This is the upper bone of the left leg in a two-legged exhibition figure, hidden inside a soft leg. It joins an ankle post below to a bolted hip flange above.

Take the joint with the ankle post as zero. The top centre lies 238 mm forward, 85 mm inward and 643 mm up. The ankle post is a 50.8 mm square tube that comes up from a point 23 mm forward, 49 mm outward and 372 mm down. Two of its sides are parallel to the plane in which both posts lie. The hip flange is a level steel plate, 120 mm square, which rests on your top end. Its four M12 bolts sit on an 84 mm square, with their nuts underneath.

The worst load is 1 kN down together with 350 N sideways from wind, both at the top. Stay under 141 MPa. We build 40 figures a year.

Both ends are welded and the line between them is straight, so a sawn length of mild steel tube does the job. I match the ankle post's 50.8 mm square so that the two outlines meet all round, and take a 3 mm wall.

The worst place is the lower joint. The 1 kN acts 238 mm forward and 85 mm inward of it, and the wind acts 643 mm above it: 238 N m fore and aft, and 85 + 225 = 310 N m sideways. Over 8,260 mm³, the two add up to about 66 MPa, with 2 MPa more in compression.

The post is 691 mm long between its joints. The two posts turn 23.6° at the joint, so each is cut at half of that, 11.8°, and the cut faces match. The top is cut level, 21.4° off square, to sit flat under the flange. There it covers about 54 x 51 mm, which leaves the nuts free.

The model, in CadQuery:

```python
"""Left leg post, drawn lying down: the middle of its joint with the ankle post is the origin, and x runs up the post to its top. In the figure y points outward and z to the rear."""

import math
import cadquery as cq


def sin(degrees):
    return math.sin(math.radians(degrees))


def cos(degrees):
    return math.cos(math.radians(degrees))


def tan(degrees):
    return math.tan(math.radians(degrees))


BASE_WIDTH = 720
RAIL = (38.1, 60.325, 3)  # tubes: width, height, wall
LEG_TUBE = (50.8, 50.8, 3)
TRUNK_TUBE = (38.1, 38.1, 2.5)
FLANGE_T = 7.94
SOLE_Z = RAIL[1] + FLANGE_T
KEEL_Z = 1080
HIP_X = 150
HIP_Z = KEEL_Z + TRUNK_TUBE[1] / 2 - 2 * FLANGE_T  # where the leg posts end
LEG_LINES = {-1: [(365, SOLE_Z), (388, 440), (HIP_X, HIP_Z)]}  # -1 is the left side
TUBE_CORNER = 1.5  # corner radius of a tube, in walls
LEG_LEAN = 7.5


def leg_y(z):
    """How far a leg's middle plane stands from the spine at a height."""
    return (BASE_WIDTH - RAIL[0]) / 2 - (z - SOLE_Z) * tan(LEG_LEAN)


UP = cq.Vector(0, 0, 1)
side = -1
sole, ankle, hip = [cq.Vector(x, side * leg_y(z), z) for x, z in LEG_LINES[side]]
run = hip - ankle
length = run.Length
wide = cq.Vector(0, -cos(LEG_LEAN), -side * sin(LEG_LEAN))
plane = cq.Plane(ankle, xDir=run, normal=run.cross(wide))
normals = ((ankle - sole).normalized() + run.normalized(), UP)


def end_plane(x, normal):
    """The plane of a cut end, in the frame of the tube lying down."""
    way = [normal.dot(axis) for axis in (plane.xDir, plane.yDir, plane.zDir)]
    return cq.Workplane(cq.Plane((x, 0, 0), normal=tuple(way)))


width, height, wall = LEG_TUBE


def bar(width, height, radius, overrun):
    return (
        cq.Workplane("YZ", origin=(-overrun, 0, 0))
        .rect(width, height)
        .extrude(length + 2 * overrun)
        .edges("|X")
        .fillet(radius)
    )


tube = bar(width, height, TUBE_CORNER * wall, height).cut(
    bar(width - 2 * wall, height - 2 * wall, (TUBE_CORNER - 1) * wall, height)
)

# mitre and bevel of each end
tube = tube.cut(end_plane(0, normals[0]).rect(4 * width, 4 * height).extrude(-4 * height))
tube = tube.cut(end_plane(length, normals[1]).rect(4 * width, 4 * height).extrude(4 * height))

result = tube
```
